This panel closes the rear of a pump controller and holds its sockets; each of three cables may pull 100 N. Seen from behind, y runs right from the centreline, z up from the case's underside; mm.

Case inside: 197.6 wide, z 1.2 to 108.8. M4 case screws 10 ahead of the rear face: sides z 11, 82.5, 98; top y 55; floor y −35, 29.

At (y,z): fan (−8,64), bore 76, M4 square 71.5; mains socket (−72,61), body 24, M3 square 28.6; motor (65,67), body 26, square 27; bearing (72,24), body 31, square 31.75; snap-in switch (−64,21), 22×28.5; keyed fuse holder (−86,21), M12; D-sub 9 (−77.5,96.7) and 15 (72,96.7), mounted from inside; self-clinching M4 earth studs, for 4 mm holes, (89,68) inside, (−91,37.5) outside.

An interface board hangs from M3 screws at y −54, 44, 9.3 ahead, its top at z 90.5. 1,500 yearly.

Cable pull sets the sheet: 1.52 mm DC01 steel, punched, folded and powder coated. Flanges 17 mm deep at both sides and the top, and two floor tabs 24 mm wide, carry nine M4 nuts. Three cables pulled at once load each screw with 300 / 9 = 33 N on average. The tabs hold the lower edge, which has no flange.

The top corners are cut open, with a 4 mm hole at each root, so the three flanges fold without tearing. Slots beside the tabs do the same below. Side flanges that stopped level with the centres of the corner holes would leave their uppermost nut only 6.1 mm from the flange's top end, where an M4 clinch nut asks for 6.9 mm, so the edge could bulge and the nut hold less. Both side flanges therefore run 1 mm further up, which gives 7.1 mm. The panel is 197.0 mm wide, 0.3 mm a side inside the walls.

Socket holes are 1 mm over the bodies. Flange screws and fan screws enter self-clinching nuts, so the sockets and fan go on from outside. The D-sub cut-outs are 11.4 mm high, 20.5 and 28.8 mm wide. A 2 mm notch keeps the fuse holder from turning. Two holes in the top flange take the standoffs of the interface board.

CAD program (build123d, mm):

```python
"""Rear panel, drawn lying on its outer face.

x is the height from the table, 12 below the case's underside; y is as seen from behind; z runs forward into the case.
Places on the panel are (height, y).
"""

from build123d import *

LENGTH, WIDTH = 395, 200
BASE_Z = 12
TOP_Z = 122
T, REAR_T, BEND_R = 1.21, 1.52, 1.2  # 18 gauge sheet, and 16 gauge under the sockets
PLAY = 0.3  # a side between nested sheets, for two coats and the scatter of the bends
FLOOR_Z, INNER_W = BASE_Z + T, WIDTH - 2 * (T + PLAY)
CLINCH = {3: 4.2, 4: 5.4}  # holes for self-clinching nuts and standoffs by thread
SIDES = (-1, 1)
SHELF_XS, REAR_X, UPPER_Z, LOWER_Z = (25, 145, 265), 385, 110, 94.5
COVER_SCREWS = [(x, UPPER_Z) for x in (*SHELF_XS, REAR_X)]
REAR_SCREWS = [(REAR_X, LOWER_Z), (REAR_X, 23)]
TOP_SCREWS = [(7.5, 0), (REAR_X, 55)]


def corners(centre, a, b):
    """A pattern of four holes."""
    return [(centre[0] + i * a / 2, centre[1] + j * b / 2) for i in SIDES for j in SIDES]


PANEL_T = 2.28
END_Z, END_FLANGE, RELIEF = 14, 17, 2
END_H, END_NOTCH = TOP_Z - T - PLAY - END_Z, BEND_R + T + RELIEF
SIDE_EXTRA = 1  # side flanges run on past the corner holes' centres: 7.1 from the uppermost nut to their end, 6.9 needed
CORNER_D, END_CORNERS = 4, [(END_Z + END_H - END_NOTCH, side * (INNER_W / 2 - END_NOTCH)) for side in SIDES]
TAB_SCREWS = [(REAR_X, -35), (REAR_X, 29)]  # floor tabs take the pull of the cables
TAB_W, TAB_RELIEF, TAB_Z = 24, (13, 4), FLOOR_Z + PLAY
FAN_AT = (76, -8)
FAN = dict(size=80, pitch=71.5, bore=76, hub=35)
MAINS = dict(at=(73, -72), flange=35, pitch=28.6, barrel=27, length=19, body=24)  # circular plastic, shell 17
MOTOR = dict(at=(79, 65), flange=35, pitch=27, barrel=28.6, length=17, body=26)  # MIL-DTL-5015, shell 18
BEARING = dict(at=(36, 72), flange=41, pitch=31.75, barrel=34.9, length=18, body=31)  # bayonet, MIL-DTL-26482, shell 22
SOCKETS = (MAINS, MOTOR, BEARING)
SOCKET_PLAY = 1
SWITCH_AT = (33, -64)
SWITCH_CUT = (28.5, 22)
FUSE_AT = (33, -86)
FUSE_HOLE = 12.4
FUSE_NOTCH, FUSE_NOTCH_AT = (2, 2), (FUSE_AT[0] + FUSE_HOLE / 2, FUSE_AT[1])  # keeps the holder from turning
BOND_AT = (49.5, -91)  # outside earth terminal, with 7 clear all round for a socket
REAR_EARTH_AT = (80, 89)  # inside stud for the panel's own earth wire
DSUB_PITCH = {9: 25, 15: 33.3, 25: 47.04}
DSUB_H = 12.5
DSUB_FLANGE_T = 0.8
POST_HOLE = 3.2
DSUB_CUTS = {9: (11.4, 20.5), 15: (11.4, 28.8)}  # for mounting behind the panel
REAR_DSUBS = {9: -77.5, 15: 72}  # y by number of ways
PCB_T = 1.6
HANGER = 18
INTERFACE, INTERFACE_HOLES = (44, 186), [(15, -54), (15, 44)]
INTERFACE_PLACE = Pos(LENGTH - REAR_T - DSUB_FLANGE_T - INTERFACE[0] / 2, 0, END_Z + END_H - HANGER - PCB_T)
DSUB_Z = INTERFACE_PLACE.position.Z + PCB_T + DSUB_H / 2


def shifted(centre, points):
    x, y, *_ = centre
    return [(x + u, y + v) for u, v in points]


def from_rear(points):
    return [(LENGTH - x, other) for x, other in points]


REAR_SIDE_NUTS, REAR_TOP_NUT = from_rear(REAR_SCREWS + COVER_SCREWS[-1:]), from_rear(TOP_SCREWS)[1]
HANGERS = shifted(INTERFACE_PLACE.position, INTERFACE_HOLES)
SOCKET_SCREWS = [p for s in SOCKETS for p in corners(s["at"], s["pitch"], s["pitch"])]
FAN_SCREWS = corners(FAN_AT, FAN["pitch"], FAN["pitch"])
REAR_POSTS = [(DSUB_Z, y + side * DSUB_PITCH[ways] / 2) for ways, y in REAR_DSUBS.items() for side in SIDES]


def holes(d, places, depth=None):
    with Locations(*places):
        Hole(d / 2, depth)


def window(size, *places):
    with Locations(*places):
        Box(*size, 2 * PANEL_T, mode=Mode.SUBTRACT)


def leg(side, width, x, z):
    """A place on the outside of a channel's leg, looking in."""
    return Location((x, side * width / 2, z), (90 * side, 0, 0))


def channel(start, length, width, height, t=T):
    """Sheet bent to a U along x, its underside on z = 0."""
    with BuildPart() as bent:
        with BuildSketch(Plane.YZ.offset(start)) as section:
            Rectangle(width, height, align=(Align.CENTER, Align.MIN))
            with Locations((0, t)):
                Rectangle(width - 2 * t, height, align=(Align.CENTER, Align.MIN), mode=Mode.SUBTRACT)
            fillet(section.vertices().group_by(Axis.Y)[1], BEND_R)
            fillet(section.vertices().group_by(Axis.Y)[0], BEND_R + t)
        extrude(amount=length)
    return bent.part


def end_wall(side_screws, top_screw, t=T):
    """Three flanges with open, relieved corners. x is the height; screws are given as (depth, z) and (depth, y)."""
    with BuildPart() as wall:
        with Locations((END_Z, 0)):
            add(channel(0, END_H - END_NOTCH + SIDE_EXTRA, INNER_W, END_FLANGE, t))
            add(channel(END_NOTCH - INNER_W / 2, INNER_W - 2 * END_NOTCH, 2 * END_H, END_FLANGE, t), rotation=(0, 0, 90))
        split(bisect_by=Plane.YZ.offset(END_Z))
        holes(CORNER_D, END_CORNERS)
        holes(CLINCH[4], [leg(side, INNER_W, z, depth) for side in SIDES for depth, z in side_screws], t)
        holes(CLINCH[4], [top_flange(*top_screw)], t)
    return wall.part


def floor_tab(depth, y):
    with BuildPart() as tab:
        with Locations((TAB_Z + END_NOTCH, y)):
            add(channel(-TAB_W / 2, TAB_W, 2 * END_NOTCH, END_FLANGE, REAR_T), rotation=(0, 0, 90))
        split(bisect_by=Plane.YZ.offset(TAB_Z + END_NOTCH), keep=Keep.BOTTOM)
        holes(CLINCH[4], [Location((TAB_Z, y, depth), (0, 90, 0))], REAR_T)
    return tab.part


def top_flange(depth, y):
    return Location((END_Z + END_H, y, depth), (0, -90, 0))


with BuildPart() as panel:
    add(end_wall(REAR_SIDE_NUTS, REAR_TOP_NUT, REAR_T))
    for depth, y in from_rear(TAB_SCREWS):
        with BuildSketch(), Locations((TAB_Z, y)):
            Rectangle(2 * END_NOTCH, TAB_W + TAB_RELIEF[1])
            with GridLocations(0, TAB_W + TAB_RELIEF[1], 1, 2):
                SlotOverall(*TAB_RELIEF)
        extrude(amount=REAR_T, mode=Mode.SUBTRACT)
        add(floor_tab(depth, y))
    holes(CLINCH[3], [top_flange(*p) for p in from_rear(HANGERS)], REAR_T)
    holes(FAN["bore"], [FAN_AT])
    holes(CLINCH[4], FAN_SCREWS)
    for socket in SOCKETS:
        holes(socket["body"] + SOCKET_PLAY, [socket["at"]])
    holes(CLINCH[3], SOCKET_SCREWS)
    for ways, y in REAR_DSUBS.items():
        window(DSUB_CUTS[ways], (DSUB_Z, y))
        window((POST_HOLE, DSUB_PITCH[ways]), (DSUB_Z, y))
    holes(POST_HOLE, REAR_POSTS)
    window(SWITCH_CUT, SWITCH_AT)
    holes(FUSE_HOLE, [FUSE_AT])
    window(FUSE_NOTCH, FUSE_NOTCH_AT)
    holes(4, [BOND_AT, REAR_EARTH_AT])

result = panel.part
```
